A centrifuge drum is balanced together with its lid, so the lid may go on at one angle only. This pin stands permanently in the drum's rim and ensures that.

- Rim: reamed hole, 3.00 mm across and 5 mm deep from the rim face, with a 3.8 mm countersunk mouth.
- Lid: 4 mm thick, with a 5.2 mm hole for the pin. Nothing should stand above it.
- The lid also has four 4.5 mm screw holes on the same circle, which must not pass over the pin.
- Lid screws reach 4 mm below the lid. With the lid level but a quarter turn out, they must not be able to start.
- A separate cone centres the lid; the pin sets only the angle.
- It must stay put at 10,000 rpm, through daily lid changes and 121 °C steam.
- 150 a year.

Two holes bracket the head: it must pass 5.2 mm and refuse 4.5 mm, so it is 5 mm across. Its height is settled from both sides as well. At 4 mm it ends flush with the lid, and it holds a wrongly turned lid up by as much as the screws reach.

The shank is 3.02 mm, a press fit of 0.02 mm in the reamed hole. It is 4.5 mm long, so the shoulder lands on the rim before the end meets the bottom. A 0.6 mm lead-in starts it straight, and a 0.8 mm chamfer on the head guides the lid on.

Shank and head are turned from 17-4PH bar in one chucking, which keeps them in line. The steel is hard enough for daily knocks from the lid, and is passivated for the steam.

CAD program (FreeCAD, mm):

```python
"""Locating pin."""

import FreeCAD as App
import Part
from FreeCAD import Vector

FINE_EDGE, LEAD_IN = 0.2, 0.6
LID_T = 4
PIN_D, PIN_CHAMFER = 5, 0.8
PIN_SEAT_D = 3
SHANK_D, SHANK_L = PIN_SEAT_D + 0.02, 4.5

# Half section as (radius, height) points
section = [
    (0, -SHANK_L),
    (SHANK_D / 2 - FINE_EDGE, -SHANK_L),
    (SHANK_D / 2, LEAD_IN - SHANK_L),
    (SHANK_D / 2, 0),
    (PIN_D / 2, 0),
    (PIN_D / 2, LID_T - PIN_CHAMFER),
    (PIN_D / 2 - PIN_CHAMFER, LID_T),
    (0, LID_T),
]
points = [Vector(r, 0, z) for r, z in section]
profile = Part.Face(Part.makePolygon(points + points[:1]))
pin = profile.revolve(Vector(0, 0, 0), Vector(0, 0, 1), 360)

result = pin
Part.show(result)
```
